- Level seat from which a torch holder breaks away in a collision.
- Datum: midway between the torches, on the seat's top. y points back, z up. Sizes in mm.
- Holder: stands on three 10 mm balls at (±58, 52) and (0, −62), 1 mm above the seat. Three pot magnets, 20 across, pull it down at (±38, 43) and (0, −43).
- Two 35 mm torches pass down at x ±35; caps up to 38 across. They must be able to tilt, and the freed holder must not fall.
- Three M8 × 1 sensors, flush with the top, at (±70, 40) and (15, −60). Their 4 mm cable passes down through the seat at (12, 70), behind the holder.
- Behind: an upright slide with its face at y = 103, M6 threads at x ±20, z 30 and 58. A cover slot 76 wide lies between.
- Release force: 180 N upward.
- 40 a year.

The magnets need iron to hold, so the seat is S235, 8 mm thick. That also gives the sensors eight turns of thread.

It is a ring round both torches. The window is 130 × 60, which leaves 11 mm beside the 38 mm cap for tilting. The holder spans wider than the window, so a freed holder stays caught.

Each ball rests in a plain 8 mm hole. A 10 mm ball on that rim has its centre √(5² − 4²) = 3 mm above the seat, and it finds its place again by itself. The holes are reamed after bending.

A neck 64 wide passes the cover slot with 6 mm to spare each side and is bent up, radius 10, into a flange with four screw holes. At release, 180 N × 103 mm over 64 × 8² / 6 gives 27 MPa. One laser-cut, bent piece has no weld to pull the seat out of level.

The part in CadQuery (millimetres):

```python
"""Breakaway seat."""

import cadquery as cq


def both(size, middle=0):
    return [middle - size, middle + size]


CLEAR = {3: 3.4, 4: 4.5, 5: 5.5, 6: 6.6, 8: 9, 10: 11, 12: 13.5}
TORCH_Y = -103
TORCH_X = 35
BREAKAWAY_SIDE = [(25, -72), (80, -22), (80, 62)]
BREAKAWAY_R = 8
SEAT_T, SEAT_BEND, SEAT_NECK, SEAT_FLANGE, SEAT_WINDOW, SEAT_SCREWS = 8, 10, 64, 72, 60, both(14, 44)
SEAT_SCREW_X, SEAT_CABLE, SEAT_CABLE_HOLE = 20, (12, 70), 7
BALL_SEAT = 8
BALLS = [(x, 52) for x in both(58)] + [(0, -62)]
CRASH_SENSOR = 8
CRASH_SENSORS = [(x, 40) for x in both(70)] + [(15, -60)]


def mirrored(side):
    return side + [(-x, y) for x, y in side[::-1]]


def make_breakaway_seat():
    """A ring round both torches, whose top is z = 0; its neck passes the slot of the covers and is bent up against the slide."""
    face, ring_back = -TORCH_Y, BREAKAWAY_SIDE[-1][1]
    bend_start = face - SEAT_T - SEAT_BEND
    neck = [(SEAT_NECK / 2, ring_back), (SEAT_NECK / 2, bend_start)]

    ring = (
        cq.Workplane("XY")
        .polyline(mirrored(BREAKAWAY_SIDE + neck))
        .close()
        .extrude(-SEAT_T)
        .edges("|Z")
        .filter(lambda edge: edge.Center().y < ring_back + 1)
        .fillet(BREAKAWAY_R)
    )
    window = cq.Workplane("XY").slot2D(2 * TORCH_X + SEAT_WINDOW, SEAT_WINDOW).extrude(-SEAT_T)

    flange = (
        cq.Workplane("YZ")
        .moveTo(ring_back, -SEAT_T)
        .lineTo(bend_start, -SEAT_T)
        .tangentArcPoint((face, SEAT_BEND), relative=False)
        .lineTo(face, SEAT_FLANGE)
        .lineTo(face - SEAT_T, SEAT_FLANGE)
        .lineTo(face - SEAT_T, SEAT_BEND)
        .tangentArcPoint((bend_start, 0), relative=False)
        .lineTo(ring_back, 0)
        .close()
        .extrude(SEAT_NECK / 2, both=True)
    )

    top = cq.Workplane("XY")
    back = cq.Workplane("XZ", origin=(0, face, 0))
    return (
        ring.cut(window)
        .union(flange)
        .copyWorkplane(back)
        .pushPoints([(x, z) for x in both(SEAT_SCREW_X) for z in SEAT_SCREWS])
        .circle(CLEAR[6] / 2)
        .cutBlind(SEAT_T)
        .copyWorkplane(top)
        .pushPoints(BALLS)
        .circle(BALL_SEAT / 2)
        .cutBlind(-SEAT_T)
        .copyWorkplane(top)
        .pushPoints(CRASH_SENSORS)
        .circle(CRASH_SENSOR / 2)
        .cutBlind(-SEAT_T)
        .copyWorkplane(top)
        .pushPoints([SEAT_CABLE])
        .circle(SEAT_CABLE_HOLE / 2)
        .cutBlind(-SEAT_T)
    )


result = make_breakaway_seat()
```
